- The raised seat for a removable cover over a survey boat's steering gear. It must keep out waves and short immersion.
- Datum: the centre of the deck opening, which is 353 mm fore and aft by 332 mm across, with 10 mm corners. The deck is flat 10 mm plastic. The seat is bonded to it with double-sided acrylic foam sealing tape, 20 mm wide and 1.5 mm thick.
- Lifting eyes stand aft, from 199 mm behind the datum. The deck is flat to 195 mm on either side.
- The cover is a flat 2.5 mm aluminium plate, taken off often with hand tools.
- The seal is a closed-cell foam ring, 4 mm thick and 6.5 mm wide, lying round the opening. It wants squeezing by about a third, and no more.
- Salt water and sun.
- 10 a year.

A third off 4 mm leaves 2.7 mm, so the seal lies in a rebate 2.7 mm deep and 7 mm wide at the opening's edge. The cover then lands on metal, and nobody can crush the foam by overtightening.

The ring is laser-cut from 10 mm aluminium 5052-H32, then rebated, tapped and powder coated. It is 20 mm wide, which makes it 393 x 372 mm and keeps it clear of the lifting eyes and the deck's rounded edge. The plain underside is the bonding face.

Twelve M5 threads run outside the seal, so their holes need no sealing. They are at most 127 mm apart, to hold the thin cover down between them. The 10 mm thickness gives each screw a thread twice its diameter long, which suits a cover that comes off often.

The part in build123d (millimetres):

```python
"""Steering hatch rim. x runs forward from the boat's transom, y to port from its centre line, z up from the rim's underside; the middle of the opening, the brief's datum, lies at x = 251.5, y = 0."""

import math
from build123d import *

HATCHES = {"steering": [(55, 186), (448, 186)],
           "drive": [(514, 186), (1230, 186)],
           "cable": [(47, 186), (125, 186)],
           "battery": [(129, 122), (425, 122), (425, 182), (792, 176)],
           "payload": [(857, 170), (1582, 114)]}
RIM_W, RIM_T, HATCH_R, OPENING_R = 20, 10, 8, 10
REBATE_W, REBATE_H = 7, 2.7  # the gasket lies inside the screws and is squeezed by a third when the cover meets the rim
HATCH_PITCH = 135  # widest spacing of the M5 screws


def flat(sketch, thickness, holes=()):
    """A plate on z = 0; holes lists (places, diameter)."""
    with BuildPart() as plate:
        extrude(sketch, thickness, dir=(0, 0, 1))
        for places, d in holes:
            if places:
                with Locations(*places):
                    Hole(d / 2, thickness)
    return plate.part


def outline(points, radius=0):
    with BuildSketch() as sketch:
        with BuildLine():
            Polyline(*points, close=True)
        make_face()
        if radius:
            fillet(sketch.vertices(), radius)
    return sketch.sketch


def both_sides(half):
    return [(x, -y) for x, y in half] + half[::-1]


def hatch_edge(name, inset=0):
    """The corners of a hatch's outline, moved in by inset."""
    corners = [Vector(p) for p in both_sides(HATCHES[name])]
    normals = [(b - a).normalized().rotate(Axis.Z, 90) for a, b in zip(corners, corners[1:] + corners[:1])]
    moved = [p + (normals[k - 1] + normals[k]) * (inset / (1 + normals[k - 1].dot(normals[k]))) for k, p in enumerate(corners)]
    return [(p.X, p.Y) for p in moved]


def hatch_screws(name):
    corners = [Vector(p) for p in hatch_edge(name, (RIM_W - REBATE_W) / 2)]
    runs = [(a, b, math.ceil((b - a).length / HATCH_PITCH)) for a, b in zip(corners, corners[1:] + corners[:1])]
    return [tuple(a + (b - a) * (k / count))[:2] for a, b, count in runs for k in range(count)]


def hatch_opening(name):
    return outline(hatch_edge(name, RIM_W), OPENING_R)


def widened(opening, by):
    with BuildSketch() as wider:
        add(opening)
        offset(amount=by)
    return wider.sketch


def hatch_ring(name):
    with BuildSketch() as ring:
        add(outline(hatch_edge(name), HATCH_R))
        add(hatch_opening(name), mode=Mode.SUBTRACT)
    return ring.sketch


name = "steering"
plate = flat(hatch_ring(name), RIM_T, [(hatch_screws(name), 5)])
opening = hatch_opening(name)

with BuildPart() as rim:
    add(plate)
    extrude(Pos(0, 0, plate.bounding_box().max.Z) * widened(opening, REBATE_W), REBATE_H, dir=(0, 0, -1), mode=Mode.SUBTRACT)

result = rim.part
```
